We need a cover for the upright axis of a bench gantry: one per machine, 300 a year. It closes the front of a channel-shaped body and stays still while a carriage runs behind it.

Heights are from the body's back face, widths from its middle, lengths from its lower end.

- Two blocks carry it, tops at 55 mm. Each has two M4 threads at ±10, at lengths −5 and 287. The upper block's sides are at ±20; the lower one's top is flat to ±16.5, then slopes down to height 44 at ±31.
- The lower block ends at −10; the motor's plate begins at 344.
- The body's walls end at height 44, outer faces ±31.
- The carriage's deck passes at 51, its ears' inner faces at ±24. The user's tool plate passes at 61, over the cover's screws too.

The machine accelerates at up to 24 m/s² square to the cover. Dry room, light dust; hands touch it.

The cover has one section from end to end, so it is extruded in 6063-T6, sawn, squared at the ends and drilled. It is 354 mm long, from the lower block's outer face to the motor's plate.

At 46 mm wide it leaves 1 mm to each ear. The web is 2 mm thick, from 55 to 57. An M4 button head adds 2.2, which leaves 1.8 mm under the tool plate.

A 2 mm lip along each edge reaches down to 52, 1 mm above the carriage's deck. It narrows the open slot above the wall from 11 to 8 mm. The lips also stiffen the strip: its 0.1 kg at 24 m/s² gives 2.3 N, which bends it under 0.1 mm over the 292 mm between screws. No rib is needed.

Four 4.5 mm holes take the screws. The outer edges are bevelled by 2.4 mm for the hands.

The part in FreeCAD (millimetres):

```python
"""Z lid."""

import FreeCAD as App
import Part
from FreeCAD import Vector

Z_LENGTH = 344
NARROW = 31  # half width
WALL = 8
LID_UNDER, LID_TOP, LID_LIP = 55, 57, 52
END_T = 10
CLEAR = {2: 2.4, 3: 3.4, 4: 4.5, 5: 5.5}
BEARING_WIDTH = 7
lid_y = 10
block_face = 296
block_t = 2 * BEARING_WIDTH + 4


def mirrored(side):
    """A whole outline from its right side."""
    return [*side, *[(-a, b) for a, b in reversed(side)]]


def lid_section(half):
    edge = half - WALL
    return mirrored([(edge - 3.2, LID_UNDER), (edge - 2, LID_UNDER - 1.2), (edge - 2, LID_LIP), (edge, LID_LIP), (edge, LID_TOP - 2.4), (edge - 2.4, LID_TOP)])


half = NARROW
length = Z_LENGTH
holes = [(x, s * lid_y) for x in (-END_T / 2, block_face - block_t / 2) for s in (-1, 1)]

points = [Vector(-END_T, y, z) for y, z in lid_section(half)]
cover = Part.Face(Part.makePolygon(points + points[:1])).extrude(Vector(length + END_T, 0, 0))
cover = cover.cut([Part.makeCylinder(CLEAR[4] / 2, LID_TOP - LID_UNDER, Vector(x, y, LID_UNDER)) for x, y in holes])

result = cover
Part.show(result)
```
